A drone's lift motor stands on this part, which is screwed up against two clamps on the tubes that cross the rotor's duct.

From the motor's axis:
- the motor is 42 mm across, with four M3 threads on a 25 mm circle, at 45° to the tubes;
- an open bearing seat, 13 mm across, in its base should stay accessible from below;
- three leads, 4 mm thick and side by side, leave the base 14 mm from the axis, toward the front on some motors and toward the rear on others;
- the clamps, 8 mm wide, lie 28 mm ahead and behind, each with two M3 threads 10 mm to either side;
- thrust 66 N upward, torque 1.3 N m;
- the part sits in the downwash, outdoors.

The yearly need is 40.

Thrust presses the plate up against its clamps, so the clamp screws carry just the torque, and the motor's weight when the rotor stands still. The motor's own four screws carry the thrust as well, 16.5 N each. Each clamp takes 33 N. Between clamp and motor screw that gives 33 × 19.2 mm = 0.63 N m. At the central hole, 28 mm of width and 3 mm of thickness leave 42 mm³, so the stress is 15 MPa. A flat 3 mm plate of 6061-T6, laser-cut and anodised, is ample.

I keep it 42 mm wide, no wider than the motor, so that it adds little to what already blocks the air. Its length of 68 mm leaves 6 mm beyond the clamp screws.

The central hole is 14 mm, which keeps the bearing seat open from below. The leads need about 12 mm abreast, so they get a slot of 13 × 5 mm. There is one on each side of the axis, and one plate then suits every motor. The slots leave just 0.5 mm of room on each side of leads that shake with the motor; on sharp laser-cut edges these could chafe through, short through the plate and stop the rotor. So the edges of both slots are rounded by 0.5 mm, on both faces, before the plate is anodised. All screw holes are 3.4 mm, which lets the motor be centred in its duct.

The model, in FreeCAD:

```python
"""Motor plate."""

import math
import FreeCAD as App
import Part
from FreeCAD import Vector

MOTOR_D = 42
MOTOR_PCD = 25
PLATE_X = 10
MOTOR_CLAMP_Y = 28
PLATE = 3
PHASE_SLOT = 14  # the motor's leads leave its base this far from the axis
SLOT_EDGE = 0.5  # rounding of the slots on both faces, to spare the leads; done before anodising


def corners(x, y):
    return [(sx * x, sy * y) for sy in (1, -1) for sx in (1, -1)]


def slot(y, length, width):
    r = width / 2
    x = length / 2 - r
    wire = Part.Wire([
        Part.LineSegment(Vector(-x, y - r, 0), Vector(x, y - r, 0)).toShape(),
        Part.Arc(Vector(x, y - r, 0), Vector(x + r, y, 0), Vector(x, y + r, 0)).toShape(),
        Part.LineSegment(Vector(x, y + r, 0), Vector(-x, y + r, 0)).toShape(),
        Part.Arc(Vector(-x, y + r, 0), Vector(-x - r, y, 0), Vector(-x, y - r, 0)).toShape(),
    ])
    return Part.Face(wire).extrude(Vector(0, 0, PLATE))


MOTOR_SCREWS = corners(MOTOR_PCD / 2 / math.sqrt(2), MOTOR_PCD / 2 / math.sqrt(2))

length = 2 * MOTOR_CLAMP_Y + 12
part = Part.makeBox(MOTOR_D, length, PLATE, Vector(-MOTOR_D / 2, -length / 2, 0))
part = part.makeFillet(5, [e for e in part.Edges if abs(e.CenterOfMass.z - PLATE / 2) < 0.01])

cuts = [Part.makeCylinder(7, PLATE)]
cuts += [slot(y, 13, 5) for y in (-PHASE_SLOT, PHASE_SLOT)]
for x, y in MOTOR_SCREWS + corners(PLATE_X, MOTOR_CLAMP_Y):
    cuts.append(Part.makeCylinder(1.7, PLATE, Vector(x, y, 0)))
part = part.cut(cuts).removeSplitter()

rims = [e for e in part.Edges if abs(e.CenterOfMass.z - PLATE / 2) > 1]
part = part.makeFillet(SLOT_EDGE, [e for e in rims if abs(abs(e.CenterOfMass.y) - PHASE_SLOT) < 3])

result = part
Part.show(result)
```
